One body must hold a rope hoist's drive and drum and close round them. 200 a year; keep it light, it rides on an arm.

Datum: the drum's axis; x backward, y up, z toward the motor.
- Reducer: 110 mm pilot, eight M5 on a 135 mm circle, seat at z = 56.
- Drum: 149 mm across, z = −42 to 38. Its far bearing is in an end plate, 337 × 255 mm, centred on x = 38, which closes the body at z = −150 and must stay in line with the reducer. It takes four M8 at x = −114 and 190, y = ±111, and two 6 mm dowels at x = −60 and 136, y = −118. A 40 mm hole in it lets a long key reach the rope's clamp.
- Motor cover: a sheet sleeve of the same outline, from z = 54 onward, on four M5 at x = −30 and 96, y = ±113.5.
- Servo drive and braking resistor: beside the reducer, their feet at z = 54, on two M5 each: at x = 142, y = ±88 and at x = −108, y = ±72.
- Rope keepers: four 22 mm tubes round the drum, from z = 42 to −46, on M8 screws at a radius of 89.5 mm, 60°, 150°, 240° and 330° from x toward y.
- Cables: a 28.6 mm duct past the drum at x = 35, y = −100; two M16 × 1.5 sockets in the front wall at z = −100, y = 45 and −15.
- Shelf: 250 × 120 mm, its top at y = −136, four M12 bolts 196 × 88 mm apart, centred on x = 38, z = 0.
- Rope: leaves forward at y = 75, wandering along z as it winds. Nothing beyond x = −200.

The rope pulls 2.8 kN at worst, with 210 N m at the reducer. Fitters must see and change the rope without taking the drum out.

Reducer seat, end plate seat and foot have to keep their places under load, so they belong to one piece. At 200 a year that is a sand casting in A356, with one core for the drum's room.

The outside is 362 × 280 mm with 1.2° of draft both ways from z = 0. Walls are 13 mm there, 9 where foot and hatch are milled, and about 10 at the open rim. A 12 mm bulkhead carries the reducer on a raised pad. Pad, rim, foot and hatch are milled; two 6 mm dowel holes in the rim locate the end plate.

The rope leaves by a round nozzle with a 76 mm throat, wide enough for its wandering, which ends at x = −178. A 120 mm hatch on top shows the drum.

At the foot, 2.8 kN × 211 mm = 591 N m tips the body forward, 1.5 kN on each rear bolt. The M12 threads are 22 mm deep, in bosses, because aluminium strips sooner than steel.

CAD program (CadQuery, mm):

```python
"""Hoist frame."""

import math
import cadquery as cq

T8 = 7.94
PITCH = {3: 0.5, 4: 0.7, 5: 0.8, 6: 1, 8: 1.25, 10: 1.5, 12: 1.75, 16: 2, 20: 2.5}
GLAND_PITCH = 1.5
TAIL = (50.8, 38.1, 4.76, 9.5)
TAIL_Z = 2003
TAIL_TOP = TAIL_Z + TAIL[1]
SHELF, SHELF_T, SHELF_BOLTS = (250, 120), T8, (196, 88)
ROPE_D, ROPE_Z = 5, 2260
DRUM_PITCH_D = 150
HOIST_Z = ROPE_Z - DRUM_PITCH_D / 2
HOIST_MID = 38
FRAME, FRAME_Z, DRAFT = (362, 280, 50), (-150, 85), 1.2
NOZZLE_D, NOZZLE_Y, NOZZLE_X, NOZZLE_MOUTH, NOZZLE_THROAT = 124, 88, (-178, -75), 106, 76
NOZZLE_SHOULDER, NOZZLE_BLEND = 40, 8
SLEEVE = (337, 255, 32)
FRAME_ROOM, BULKHEAD, CAST_R = (336, 254, 37), (42, 54), 3
PAD_D, PAD_Z = 152, 56
CORNER_BOSSES = [(HOIST_MID + x, y) for x in (-152, 152) for y in (-111, 111)]
FOOT_BOSSES = [(HOIST_MID + x, -118) for x in (-SHELF_BOLTS[0] / 2, SHELF_BOLTS[0] / 2)]
FRAME_FOOT = TAIL_TOP + SHELF_T - HOIST_Z
FRAME_SOCKETS = [(45, -100), (-15, -100)]  # y, z: supply, signal
DUCT_AT = (35, -100)
WAY_D = 28.7
HATCH_D, HATCH_AT, HATCH_Y, HATCH_COVER, HATCH_PCD = 120, (62, -55), 136, 146, 133  # x, z in the frame's top: for inspecting and changing the rope
KEEPER_D = 22
KEEPER_TURNS = (60, 150, 240, 330)
KEEPER_R = (DRUM_PITCH_D + ROPE_D + KEEPER_D) / 2 + 1
REDUCER_PILOT = 110
REDUCER_PCD = 135
DRIVE_AT = (142, 0)
DRIVE_SCREWS = 176
RESISTOR_AT = (-108, 0)
RESISTOR_SCREWS = 144
TABS_X = (-30, 96)
TAB_SCREW = 14
UP, DOWN = (0, 0, 1), (0, 0, -1)


def sin(degrees):
    return math.sin(math.radians(degrees))


def cos(degrees):
    return math.cos(math.radians(degrees))


def tan(degrees):
    return math.tan(math.radians(degrees))


def polar(r, degrees):
    return r * cos(degrees), r * sin(degrees)


def circle_of(r, count, first=0):
    return [polar(r, first + 360 * k / count) for k in range(count)]


def pair(at, dx=0, dy=0):
    return [(at[0] + s * dx / 2, at[1] + s * dy / 2) for s in (-1, 1)]


def plain(at, along, d, length, **more):
    """A drilled hole that keeps its diameter over length."""
    return dict(at=tuple(at), along=tuple(along), d=d, depth=round(length + 0.3 * d + 0.5, 1), **more)


def reamed(at, along, d, length):
    return plain(at, along, round(d - (0.5 if d > 13 else 0.2), 1), length + 1, ream=d)


def tapped(at, along, size, length, pitch=None, through=False):
    step = pitch or PITCH[size]
    length += 2 * step * through
    return plain(at, along, round(size - step + 0.001, 1), length + 2 * step, tap=size, tap_depth=length)


def drillings(holes):
    """What drill, reamer and tap take out."""
    out = []
    for h in holes:
        d, cone = h.get("ream", h["d"]), h["depth"] - 0.3 * h["d"]
        mouth = [(h["tap"], -2), (h["tap"], h["tap_depth"]), (d, h["tap_depth"])] if "tap" in h else [(d, -2)]
        section = [(w / 2, z) for w, z in [(0, -2), *mouth, (d, cone), (0, h["depth"])]]
        cutter = cq.Workplane("XZ").polyline(section).close().revolve(360, (0, 0), (0, 1))
        out.append(cutter.val().moved(cq.Plane(origin=h["at"], normal=h["along"]).location))
    return cq.Compound.makeCompound(out)


def rounded(size, z, grow=0):
    """A section of the hoist's body."""
    section = cq.Sketch().rect(size[0] + 2 * grow, size[1] + 2 * grow).vertices().fillet(size[2] + grow)
    return cq.Workplane("XY", origin=(HOIST_MID, 0, z)).placeSketch(section)


NOZZLE_AXIS = (0, NOZZLE_Y), (1, NOZZLE_Y)
FRAME_FRONT = HOIST_MID - FRAME[0] / 2
FRAME_OUT = (-cos(DRAFT), 0, -sin(DRAFT))  # the front wall's normal at the sockets
FRAME_SOCKET_SPOTS = [(FRAME_FRONT - z * tan(DRAFT), y, z) for y, z in FRAME_SOCKETS]
HATCH = cq.Plane(origin=(HATCH_AT[0], HATCH_Y, HATCH_AT[1]), xDir=(1, 0, 0), normal=(0, 1, 0))
HATCH_SPOTS, HATCH_RECESS = circle_of(HATCH_PCD / 2, 4, 45), HATCH_COVER + 1
HATCH_WALL = HATCH_Y - FRAME_ROOM[1] / 2
HATCH_HOLES = [tapped(HATCH.toWorldCoords(p).toTuple(), (0, -1, 0), 4, HATCH_WALL, through=True) for p in HATCH_SPOTS]
REDUCER_SPOTS = circle_of(REDUCER_PCD / 2, 8, 22.5)
KEEPER_SPOTS = [polar(KEEPER_R, a) for a in KEEPER_TURNS]
TAB_SPOTS = [(x, s * (SLEEVE[1] / 2 - TAB_SCREW)) for x in TABS_X for s in (-1, 1)]
DRIVE_SPOTS, RESISTOR_SPOTS = pair(DRIVE_AT, dy=DRIVE_SCREWS), pair(RESISTOR_AT, dy=RESISTOR_SCREWS)
FOOT_BOLT_SPOTS = [(x, s * SHELF_BOLTS[1] / 2) for x, _ in FOOT_BOSSES for s in (-1, 1)]
REDUCER_SEAT = REDUCER_PILOT + 0.04
FOOT_CHANNEL = SHELF[1] + 8
PAD_HOLES = [tapped((*p, PAD_Z), DOWN, 5, PAD_Z - BULKHEAD[0], through=True) for p in REDUCER_SPOTS]
RIM_HOLES = [tapped((*p, FRAME_Z[0]), UP, 8, 20) for p in CORNER_BOSSES] + [reamed((*p, FRAME_Z[0]), UP, 6, 12) for p in FOOT_BOSSES]
FRAME_FOOT_HOLES = [tapped((x, FRAME_FOOT, z), (0, 1, 0), 12, 22) for x, z in FOOT_BOLT_SPOTS]
FRAME_JIG_HOLES = [
    *[tapped((*p, BULKHEAD[1]), DOWN, size, BULKHEAD[1] - BULKHEAD[0], through=True) for size, spots in ((8, KEEPER_SPOTS), (5, TAB_SPOTS + DRIVE_SPOTS + RESISTOR_SPOTS)) for p in spots],
    *[tapped(p, [-v for v in FRAME_OUT], 16, 12, GLAND_PITCH, True) for p in FRAME_SOCKET_SPOTS],
]


def about_nozzle(*points):
    """A half section (diameter, x) about the rope nozzle's axis."""
    return [(x, NOZZLE_Y + d / 2) for d, x in points]


def frame_body(stock=0):
    """The casting's outside, parted at z = 0; stock, 0 for the finished part, is left on the rim and the reducer's pad for milling."""
    front, back = NOZZLE_X
    recess = rounded(SLEEVE, BULKHEAD[1], 1.5).extrude(FRAME_Z[1], taper=-1.5).faces("<Z").edges().fillet(CAST_R)
    outline = about_nozzle((0, front), (NOZZLE_MOUTH + 6, front), (NOZZLE_D, front + 4), (NOZZLE_D, back), (NOZZLE_D - 44, back + 50), (0, back + 52))
    section = (
        cq.Sketch()
        .polygon([*outline, outline[0]])
        .vertices(cq.selectors.NearestToPointSelector((back, NOZZLE_Y + NOZZLE_D / 2, 0)))
        .fillet(NOZZLE_SHOULDER)
    )
    nozzle = cq.Workplane("XY").placeSketch(section).revolve(360, *NOZZLE_AXIS)
    pad = cq.Solid.makeCone(PAD_D / 2 + PAD_Z - BULKHEAD[1], PAD_D / 2 - stock, PAD_Z - BULKHEAD[1] + stock, pnt=cq.Vector(0, 0, BULKHEAD[1]))
    # the blend runs where the nozzle meets the drafted walls
    around = cq.selectors.BoxSelector((FRAME_FRONT - 7, 20, -70), (-40, 151, 70), boundingbox=True)
    return (
        rounded(FRAME, 0)
        .extrude(FRAME_Z[1], taper=DRAFT)
        .union(rounded(FRAME, 0).extrude(FRAME_Z[0] - stock, taper=DRAFT))
        .union(nozzle)
        .edges(around)
        .filter(lambda e: e.geomType() != "CIRCLE" and abs(e.Center().z) > 1)
        .fillet(NOZZLE_BLEND)
        .cut(recess)
        .union(pad)
    )


def frame_room(beyond=0):
    """The drum's room and the rope's way out, reaching beyond the casting."""
    front = NOZZLE_X[0]
    section = (
        cq.Sketch()
        .push([(HOIST_MID, 0)])
        .rect(*FRAME_ROOM[:2])
        .reset()
        .vertices()
        .fillet(FRAME_ROOM[2])
        .reset()
        .push(CORNER_BOSSES)
        .circle(11, mode="s")
        .reset()
        .push(FOOT_BOSSES)
        .circle(14, mode="s")
        .reset()
        .clean()
        .vertices()
        .filter(lambda v: any(math.dist((v.X, v.Y), p) < 15 for p in CORNER_BOSSES + FOOT_BOSSES))
        .fillet(4)
        .reset()
    )
    way = about_nozzle((0, front - beyond), (NOZZLE_MOUTH, front - beyond), (NOZZLE_MOUTH, front + 22), (NOZZLE_THROAT, front + 30), (NOZZLE_THROAT, front + 40),
                       (NOZZLE_THROAT + 6, front + 48), (NOZZLE_THROAT + 6, NOZZLE_X[1] - 12), (NOZZLE_THROAT - 10, NOZZLE_X[1]), (0, NOZZLE_X[1]))
    return (
        cq.Workplane("XY", origin=(0, 0, BULKHEAD[0]))
        .placeSketch(section)
        .extrude(FRAME_Z[0] - BULKHEAD[0] - beyond)
        .faces(">Z")
        .edges()
        .fillet(CAST_R)
        .union(cq.Workplane("XY").polyline(way).close().revolve(360, *NOZZLE_AXIS))
    )


bulkhead = cq.Workplane("XY", origin=(0, 0, BULKHEAD[0] - 1))
foot = cq.Workplane("XY", origin=(HOIST_MID, FRAME_FOOT - 5, 0)).box(FRAME[0], 10, FOOT_CHANNEL)

frame = (
    frame_body()
    .cut(frame_room(1))
    .cut(bulkhead.circle(REDUCER_SEAT / 2).extrude(20))
    .cut(cq.Workplane("XY", origin=(*DUCT_AT, BULKHEAD[0] - 1)).circle(WAY_D / 2).extrude(20))
    .cut(foot)
    .cut(cq.Workplane(HATCH).circle(HATCH_RECESS / 2).extrude(10))
    .cut(cq.Workplane(HATCH).circle(HATCH_D / 2).extrude(-(HATCH_WALL + 1)))
    .cut(drillings(PAD_HOLES + RIM_HOLES + FRAME_FOOT_HOLES + FRAME_JIG_HOLES + HATCH_HOLES))
)

result = frame
```
